At the tail of a quadcopter, the video antenna and two receiver antennas need a holder that survives knocks and doesn't collect water. Two 5 mm round standoffs stand at x ±17, y 131 from the body's centre; side covers ring them from 37.7 mm above the floor plate upward and leave 47 mm between their inner faces, as far back as y 136. The roof is 40 mm above the floor and ends at y 142.5. The floor plate ends at y 152 and has a drain slot across it at y 143, 36 mm long and 5 mm wide. The video antenna screws to an SMA bulkhead socket in a 6.5 mm hole and points aft. Its coaxial lead comes from inside the body and shouldn't bend tighter than 12.5 mm. The holder should come off without tools once the covers are lifted. Make 3,000 a year.

Knocks on a long antenna would crack a stiff holder, so I mould this one in TPU, which bends and returns. The same softness does the fastening. Two sleeves, 37.4 mm tall, slide over the standoffs, and their bores narrow to 4.9 mm at half height to grip the 5 mm posts.

Behind the sleeves is an open tray with 2 mm walls, 46 mm wide to fit between the covers. Its front wall is 28 mm high, which leaves 12 mm under the roof for the lead to come over. A rib stiffens the tray, with a 10 mm notch through which the socket's hexagon and lead pass. The socket sits in the 3 mm end wall of a short boom, 17 mm above the floor.

Above the boom a crossbar ends in two blunt paddles, angled out and up, to which the receiver's antennas are tied. Four 3 mm holes drain the pockets. One slide in the mould forms the antenna's hole.

The part in build123d (millimetres):

```python
"""Tail bracket. An open tray, pushed over the rear standoffs, with a short boom for the video antenna that rises to the fork."""

import math
from build123d import *

TONGUE_T = 12  # with the next two, the roof's height over the floor
CLAMP_T = 3
BAY_H = 25
BODY_H = TONGUE_T + CLAMP_T + BAY_H
PLAY = 0.3  # round a moulding
DRAFT, DEEP_DRAFT = 1, 0.5  # degrees; the smaller one in bores and pockets, and on the sleeves below the rim
SMALL_R = 1
MID_X = 54
REAR_POST = (17, 131)
EYE_D = 9.4
EYE_T = 2
COVER_H = BODY_H - PLAY
BRACKET_WALL = 2
BRACKET_FRONT_Y = 134
BRACKET_PLAN = [(23, BRACKET_FRONT_Y, 1), (23, 154, 10), (13, 162, 2)]
BRACKET_RIM = [(142, 28), (148, 21), (162.5, 21), (166.5, 32)]  # y and height: it steps down behind the body and sweeps up to the crossbar
BRACKET_RIB_Y = 152
BOOM_W, BOOM_FROM_H, BOOM_END_Y, BOOM_END_T = 19, 8, 170, 3
SMA_HOLE, SMA_H = 6.5, 17  # SMA bulkhead socket
SMA_NOTCH_W = 10  # the socket's hexagon and its lead pass through the rib
WING_END = [(21, 153, 8), (12.5, 160, 2), (9.5, 160, 1)]  # pockets beside the boom
DRAIN_D, TRAY_DRAIN_Y, WING_DRAIN_X, BOOM_DRAIN_Y = 3, 143, 15.5, 157
SLEEVE_H = COVER_H - EYE_T - PLAY  # under the eye of a side cover
SLEEVE_BORE, SLEEVE_WAIST_H = 4.9, 18  # grips its standoff
CROSSBAR_W, CROSSBAR_T = 6, 3.5
PADDLE_X, PADDLE_SPLAY, PADDLE_RISE = 10, 35, 40  # where it leaves the crossbar; degrees aft, and up
PADDLE_L, PADDLE_W, PADDLE_T, PADDLE_R, PADDLE_TAPER = 9, 7, 3.5, 2, 3
ON_FLOOR = (Align.CENTER, Align.CENTER, Align.MIN)


def lean(angle):
    return math.tan(math.radians(angle))


def pair(x, y):
    return [(x, y), (-x, y)]


def mirrored_x(corners):
    return [(-x, y, r) for x, y, r in reversed(corners)]


def both_sides(corners):
    return corners + mirrored_x([c for c in corners if c[0]])


def outline(corners):
    """A closed outline through corners (x, y, radius), counter-clockwise."""
    with BuildSketch() as sketch:
        Polygon(*[(x, y) for x, y, _ in corners], align=None)
        for x, y, radius in corners:
            if radius:
                fillet(sketch.vertices().sort_by_distance((x, y, 0))[0], radius)
    return sketch.sketch


def level(height):
    return Plane.XY.offset(height)


CROSSBAR_Y, CROSSBAR_H = BOOM_END_Y - BOOM_END_T, BRACKET_RIM[-1][1]


def bracket_sky():
    """All that lies above the tail bracket's rim."""
    from_y, to_y = REAR_POST[1] - BODY_H, BOOM_END_Y + BODY_H
    with BuildPart() as sky:
        with BuildSketch(Plane.YZ):
            Polygon((from_y, BRACKET_RIM[0][1]), *BRACKET_RIM, (to_y, CROSSBAR_H), (to_y, 2 * BODY_H), (from_y, 2 * BODY_H), align=None)
        extrude(amount=MID_X, both=True)
    return sky.part


def bracket_pockets():
    """Four in the tray, each with a drain, the last of which runs on into the boom; a notch in the rib for the antenna's socket; and the upper halves of the sleeves' bores."""
    half, wall = BOOM_W / 2, BRACKET_WALL
    bulkhead_y, rib_y = BRACKET_FRONT_Y + wall, BRACKET_RIB_Y + wall
    wing = [(half, bulkhead_y, SMALL_R), (WING_END[0][0], bulkhead_y, SMALL_R)] + WING_END
    spans = ((bulkhead_y, BRACKET_RIB_Y), (rib_y, WING_END[-1][1]), (rib_y, CROSSBAR_Y))
    middle, sump, boom = (both_sides([(half - wall, from_y, SMALL_R), (half - wall, to_y, SMALL_R)]) for from_y, to_y in spans)
    notch = both_sides([(SMA_NOTCH_W / 2, BRACKET_RIB_Y - wall, SMALL_R), (SMA_NOTCH_W / 2, rib_y + wall, SMALL_R)])
    with BuildPart() as pockets:
        for corners, floor in ((wing, wall), (mirrored_x(wing), wall), (middle, wall), (sump, wall), (boom, BOOM_FROM_H + wall), (notch, SMA_H - SMA_NOTCH_W / 2)):
            extrude(level(CROSSBAR_H) * outline(corners), floor - CROSSBAR_H, taper=DEEP_DRAFT)
        with Locations((0, TRAY_DRAIN_Y), *pair(WING_DRAIN_X, TRAY_DRAIN_Y), (0, BOOM_DRAIN_Y)):
            Cylinder(DRAIN_D / 2, wall, align=ON_FLOOR)
        with Locations(*upright(pair(*REAR_POST), SLEEVE_WAIST_H)):
            Cone(SLEEVE_BORE / 2, SLEEVE_BORE / 2 + BAY_H * lean(DEEP_DRAFT), BAY_H, align=ON_FLOOR)
    return pockets.part


def paddle_plane():
    """The underside of the right paddle, with x along it."""
    return Plane(Pos(PADDLE_X, CROSSBAR_Y + CROSSBAR_W / 2, CROSSBAR_H) * Rot(0, 0, PADDLE_SPLAY) * Rot(0, -PADDLE_RISE, 0))


def fork():
    """A crossbar with a short, blunt paddle at each end, to which the receiver's antennas are tied."""
    with BuildPart() as part:
        with BuildSketch(paddle_plane()):
            RectangleRounded(2 * PADDLE_L, PADDLE_W, PADDLE_R)
        extrude(amount=PADDLE_T, taper=PADDLE_TAPER)
        mirror(about=Plane.YZ)
        with BuildSketch(level(CROSSBAR_H)):
            with Locations((0, CROSSBAR_Y)):
                Rectangle(2 * PADDLE_X - CROSSBAR_W * lean(PADDLE_SPLAY), CROSSBAR_W, align=(Align.CENTER, Align.MIN))
        extrude(amount=CROSSBAR_T, taper=PADDLE_TAPER)
        with BuildSketch(level(CROSSBAR_H)):
            with Locations((0, CROSSBAR_Y)):
                Rectangle(MID_X, BOOM_W, align=(Align.CENTER, Align.MIN))
        extrude(amount=BOOM_W, taper=PADDLE_TAPER, mode=Mode.INTERSECT)
    return part.part


def antenna_hole():
    with BuildPart() as hole:
        with Locations((0, CROSSBAR_Y - SMALL_R, SMA_H)):
            Cylinder(SMA_HOLE / 2, BODY_H, rotation=(-90, 0, 0), align=ON_FLOOR)
    return hole.part


def upright(points, z):
    return [Pos(x, y, z) for x, y in points]


rim_h = BRACKET_RIM[0][1]
with BuildPart() as bracket:
    extrude(level(CROSSBAR_H) * outline(both_sides(BRACKET_PLAN)), -CROSSBAR_H, taper=DRAFT)
    boom = outline(both_sides([(BOOM_W / 2, BRACKET_RIB_Y, SMALL_R), (BOOM_W / 2, BOOM_END_Y, BRACKET_WALL)]))
    extrude(level(CROSSBAR_H) * boom, BOOM_FROM_H - CROSSBAR_H, taper=DRAFT)
    add(bracket_sky(), mode=Mode.SUBTRACT)
    with BuildSketch(level(rim_h)):
        with Locations(*pair(*REAR_POST)):
            Circle(EYE_D / 2)
            Rectangle(EYE_D, EYE_D / 2, align=(Align.CENTER, Align.MIN))
    extrude(amount=-rim_h, taper=DEEP_DRAFT)
    with Locations(*upright(pair(*REAR_POST), rim_h)):
        Cone(EYE_D / 2, EYE_D / 2 - PLAY, SLEEVE_H - rim_h, align=ON_FLOOR)
    with Locations(*pair(*REAR_POST)):
        Cone(SLEEVE_BORE / 2 + SLEEVE_WAIST_H * lean(DEEP_DRAFT), SLEEVE_BORE / 2, SLEEVE_WAIST_H, align=ON_FLOOR, mode=Mode.SUBTRACT)
    add(bracket_pockets(), mode=Mode.SUBTRACT)
    add(antenna_hole(), mode=Mode.SUBTRACT)
    add(fork())

result = bracket.part
```
